We need the arm that holds a rear wheel's steering head out from the suspension rocker. Datum: the steering axis, at the arm's underside.

The rocker's flat face is 111 mm inboard. It has four 6.6 mm holes, 40 mm apart across and 18 mm in height, centred 17.5 mm up.

On the axis, from below, sit a 22 × 30 × 5 lip seal, two 17 × 40 × 12 angular contact bearings and a 6 mm spacer ring. A motor plate presses on the spacer from above; it has four 4.5 mm holes on a 39 mm square. A cover of 55 mm square tube stands round that plate. A 50 mm spindle flange turns 1 mm below the underside.

Two cable clips with 4.5 mm holes sit on top, 51 mm inboard and 20 mm to either side.

The wheel pushes up with 204 N, 28 mm outboard of the axis, and sideways with 163 N, 168 mm below. Wet; 100 a year.

Seal, bearings and spacer add up to 35 mm, and that is the arm's height. A spacer of just 6 mm would leave the motor plate no pinch: bearings made for pairing may each be 0.25 mm narrow, so it could lie 0.5 mm too low and the outer rings would stay loose. I therefore ask the spacer's designer for rings 6.8 mm long. At assembly each is faced to the depth measured above its bearings plus 0.05 mm, which is 6.05 to 6.55 mm in an arm of nominal depth. At 100 a year I mill it from a 6061-T6 block in three set-ups; a casting would need a pattern and the same machining. Both seats are bored in the first set-up, so seal and bearings share one axis. It is then anodised.

The arm is 55 mm wide throughout, flush with the cover. A 26 mm wide window through its middle saves weight and leaves two rails of 14.5 mm. The four M6 threads for the rocker lie 20 mm off centre, so they run 15 mm deep into the rails although the end web is only 10 mm thick. The clips' M4 threads also enter the rails.

At the window's inboard end wheel load and side force bend with 26 + 30 = 56 N m, or about 10 MPa in the two rails. At the rocker face it is 59 N m, about 1 kN in each lower screw. Bearings and threads size this part, not strength.

The part in CadQuery (millimetres):

```python
"""Rear housing."""

import cadquery as cq

PITCH = {3: 0.5, 4: 0.7, 5: 0.8, 6: 1, 8: 1.25}
LEAD_IN = 0.5
P_CLIP_THREAD = 10.5
STEER_X = 258
HEAD_W = 55
HEAD_WALL = 2
HOUSING_H = 35  # the spacer is faced at assembly to stand 0.05 proud of this
HEAD_BEARING, HEAD_SEAL = (17, 40, 12), (22, 30, 5)  # two 7203 B back to back, whose load centres lie 36 apart
MOTOR_PLATE_PITCH = 39
MOTOR_PLATE_THREAD = 11.5
ARM_SCREWS, ARM_THREAD, ARM_WINDOW_W, ARM_WINDOW_R, ARM_WEB = (40, 18), 15, 26, 8, 10
ARM_CLIPS = [(-51, -20), (-51, 20)]  # hold the hub lead across a steered arm
HULL_HALF, PIN_FLANGE_T, PIVOT_HUB_L = 100, 12, 34
PIVOT_BUSH = (20, 23, 16, 30, 1)  # bore, outside, length, flange, its thickness
HUB_START = PIN_FLANGE_T + PIVOT_BUSH[4]
ROCKER_X = HULL_HALF + HUB_START + PIVOT_HUB_L  # outer faces


def tapped(d, depth):
    """The cboreHole sizes of a blind tapped hole, drilled three pitches deeper."""
    return round(d - PITCH[d], 1), d, depth, depth + 3 * PITCH[d]


def arm_window(reach):
    """Middle and length of the window in an arm that reaches so far inboard."""
    x0, x1 = ARM_WEB - reach, -HEAD_W / 2 - 3
    return (x0 + x1) / 2, x1 - x0


reach = STEER_X - ROCKER_X

middle, length = arm_window(reach)
window = (
    cq.Workplane("XY", origin=(middle, 0, 0))
    .box(length, ARM_WINDOW_W, HOUSING_H, centered=(True, True, False))
    .edges("|Z")
    .fillet(ARM_WINDOW_R)
)

top = cq.Workplane("XY", origin=(0, 0, HOUSING_H))
inboard = cq.Workplane(cq.Plane(origin=(-reach, 0, HOUSING_H / 2), xDir=(0, 1, 0), normal=(-1, 0, 0)))

arm = (
    cq.Workplane("XY", origin=(-reach, 0, 0))
    .box(reach + HEAD_W / 2, HEAD_W, HOUSING_H, centered=(False, True, False))
    .edges("|Z")
    .fillet(HEAD_WALL)
    .cut(window)
)

# H8 for the seal, H7 for two 7203 B
arm = (
    arm.copyWorkplane(top)
    .pushPoints([(0, 0)])
    .cboreHole(HEAD_SEAL[1], HEAD_BEARING[1], HOUSING_H - HEAD_SEAL[2])
    .faces("<Z or >Z")
    .edges("%CIRCLE")
    .filter(lambda e: e.radius() > HEAD_SEAL[1] / 2 - 0.1)
    .chamfer(LEAD_IN)
)

arm = arm.copyWorkplane(top).pushPoints(ARM_CLIPS).cboreHole(*tapped(4, P_CLIP_THREAD))
arm = (
    arm.copyWorkplane(top)
    .rarray(MOTOR_PLATE_PITCH, MOTOR_PLATE_PITCH, 2, 2)
    .cboreHole(*tapped(4, MOTOR_PLATE_THREAD))
)
arm = arm.copyWorkplane(inboard).rarray(*ARM_SCREWS, 2, 2).cboreHole(*tapped(6, ARM_THREAD))

result = arm
```
